Please design the cross plate that cradles the electronics housing in our seabed crawler. Datum: the housing's axis, y across, z up.

- Housing: 200 mm tube. A clamp closes over it, meeting the plate at z 0, 150 mm to each side, with M8 screws at y ±136.
- Side plates: inner faces at y ±300, M8 screws at z 4 and 94.
- Floor: a groove 20.4 wide with its bottom at z −124, M8 screws from below at y ±200.
- Lid: underside at z 129, M10 bolts at y ±174, often undone.
- Sensor clamps on the front face: M6 screws from behind at y 177 and 253, z −61 and 9.
- Battery leads with 27 mm plugs pass at y ±215, z 83.

The tube brings 270 N down in a hard lift, and the lid's foam pulls up with 210 N on the rear plate, less on the front one. Everything floods with sea water. Two per crawler, ten a year.

The floor's groove sets the thickness: 20 mm polyethylene sheet, which neither corrodes nor adds weight in water. It is routed to outline, then drilled from its edges in a jig.

The lower half of the tube lies in a half-round seat. The middle is cut down to 0.5 mm below the axis, so the clamp can tighten on the tube before the faces meet.

Polyethylene creeps under a tightened thread. The eight M8 screws therefore enter 9 mm edge holes and find barrel nuts in 14 mm cross holes, 20 mm from the edge. The cross holes are blind, 18 mm deep, and their floor sets each nut on the screw's axis.

The two M10 lid bolts carry at most about 105 N each, so they are tapped straight into the edge, 34 mm deep. The sensor screws' heads sink into 13 × 9 mm seats. The 50 mm holes let a 27 mm plug through with its lead.

The model, in OpenSCAD:

```openscad
/*
Bulkhead. Across the frame, with the control tube's seat at its origin

x runs across (the brief's y), y up (the brief's z) and z rearward, from the middle of the sheet.
*/

$fn = 96;
eps = 0.01;

SIDES = [-1, 1];  // left, right
// by thread size
PITCH = [[3, 0.5], [4, 0.7], [5, 0.8], [6, 1], [8, 1.25], [10, 1.5]];
TAP_DRILL = [[3, 2.5], [4, 3.3], [5, 4.2], [6, 5], [8, 6.8], [10, 8.5]];
CLEAR = [[3, 3.4], [4, 4.5], [5, 5.5], [6, 6.6], [8, 9], [10, 11]];
INSIDE = 300;
SHEET = 20;
FLOOR_TOP = 256;
EDGE_HOLE = 32;  // depth of the screws' holes in the plates' edges
BARREL = [14, 16];  // the M8 barrel nuts that these screws go into
BARREL_AT = 20;  // their distance from the edge
BULKHEAD_BOLTS = [380, 470];
BULKHEAD_FOOT_Y = 200;
DADO = 4;
CABLE_WAY = [215, 459];
CABLE_WAY_D = 50;
SHELF_Z = 505;
LID_BOLT_Y = 174;
TUBE_Z = 376;
TUBE_D = 200;
YOKE_HALF = 150;
YOKE_BOLT_Y = 136;
PROBE_Y = 215;
SADDLE_BOLT = 38;
SADDLE_SEAT = [13, 9];
CTD_SADDLES = [315, 385];
SPLIT = 0.5;  // each half of a clamp ends this short of the middle

low = FLOOR_TOP - DADO - TUBE_Z;
high = SHELF_Z - TUBE_Z;

// A place on an edge whose outward normal is way, in the plane of the sheet
module on_edge(point, way)
    translate(point) rotate([0, 90, atan2(way.y, way.x)]) children();

// A hole down from the origin
module drill(d, depth)
    translate([0, 0, -depth]) cylinder(d = d, h = depth + eps);

// A blind thread, drilled two pitches deeper.
module tap(size, depth) {
    drill(size, depth);
    drill(lookup(size, TAP_DRILL), depth + 2 * lookup(size, PITCH));
}

// A clearance hole with a counterbore [diameter, depth].
module recess(size, depth, seat) {
    drill(lookup(size, CLEAR), depth);
    drill(seat[0], seat[1]);
}

// A hole for a screw, crossed by a blind one whose floor sets the nut on the screw's axis.
module barrel_hole(point, way, thick) {
    on_edge(point, way) drill(lookup(8, CLEAR), EDGE_HOLE);
    translate(point - BARREL_AT * way + [0, 0, thick / 2])
        drill(BARREL[0], (thick + BARREL[1]) / 2);
}

module outline()
    offset(r = -8) offset(delta = 8)
        difference() {
            translate([-INSIDE, low]) square([2 * INSIDE, high - low]);
            translate([-YOKE_HALF - 12, -SPLIT])
                square([2 * (YOKE_HALF + 12), high + SPLIT + 20]);
        }

difference() {
    linear_extrude(SHEET, center = true)
        difference() {
            outline();
            circle(d = TUBE_D, $fn = 360);
            for (s = SIDES)
                translate([s * CABLE_WAY[0], CABLE_WAY[1] - TUBE_Z]) circle(d = CABLE_WAY_D);
        }

    for (z = CTD_SADDLES, j = SIDES)
        translate([PROBE_Y + j * SADDLE_BOLT, z - TUBE_Z, SHEET / 2])
            recess(6, SHEET + eps, SADDLE_SEAT);

    for (s = SIDES) {
        for (z = BULKHEAD_BOLTS)
            barrel_hole([s * INSIDE, z - TUBE_Z, 0], [s, 0, 0], SHEET);
        barrel_hole([s * BULKHEAD_FOOT_Y, low, 0], [0, -1, 0], SHEET);
        barrel_hole([s * YOKE_BOLT_Y, -SPLIT, 0], [0, 1, 0], SHEET);

        on_edge([s * LID_BOLT_Y, high, 0], [0, 1, 0]) tap(10, EDGE_HOLE + 2);
    }
}
```
